The gearbox has an opening on top, closed by a flat aluminium cover, and the joint must keep splashed oil in and water out. Measured from the middle of the opening:

- The opening is 164 × 69 mm with 8 mm corners.
- The cover is 190 × 95 mm with 3 mm corners. It lies on a milled seat 97 mm wide between two rails.
- Eight M6 screws clamp it, at (±88, ±30) and (±30, ±41.5).

The oil is a mineral gear oil and the box gets warm. There is no pressure, since the gearbox breathes. The cover comes off for inspection, so the seal must be easy to replace. We need 400 a year.

Two milled faces, light clamping and no pressure need only a thin flat seal. I cut it from 0.5 mm oil-proof gasket card; a laser needs no die for 400 a year.

The outline is 189 × 95. It is 1 mm shorter than the cover, so the ends don't show, and it keeps the full width where the screws stand close to the edge. The inner edge follows the opening, 0.5 mm back on the long sides, so no card hangs over the gears.

The screw holes are 6.6 mm, which lets the M6 screws locate the gasket. The narrowest strip beside a hole is 2.7 mm: 47.5 − 41.5 − 3.3 on the long sides.

CAD program (FreeCAD, mm):

```python
"""Cover gasket."""

import FreeCAD as App
import Part
from FreeCAD import Vector

GASKET = 0.5
CLEAR = {3: 3.4, 4: 4.5, 5: 5.5, 6: 6.6, 8: 9}
ROOM_Y = 35
HATCH_X = 82
COVER_SCREWS = [(x, s * y) for x, y in ((-88, 30), (-30, 41.5), (30, 41.5), (88, 30)) for s in (-1, 1)]
COVER_L = 190
COVER_W = 95


def rounded_plate(length, width, radius):
    """Plate of gasket thickness, centred on the origin, with rounded corners."""
    plate = Part.makeBox(length, width, GASKET, Vector(-length / 2, -width / 2, 0))
    corners = [e for e in plate.Edges if e.BoundBox.ZLength > GASKET / 2]
    return plate.makeFillet(radius, corners)


gasket = rounded_plate(COVER_L - 1, COVER_W, 3)
gasket = gasket.cut(rounded_plate(2 * HATCH_X, 2 * ROOM_Y, 8))
for x, y in COVER_SCREWS:
    gasket = gasket.cut(Part.makeCylinder(CLEAR[6] / 2, GASKET + 2, Vector(x, y, -1)))

result = gasket
Part.show(result)
```
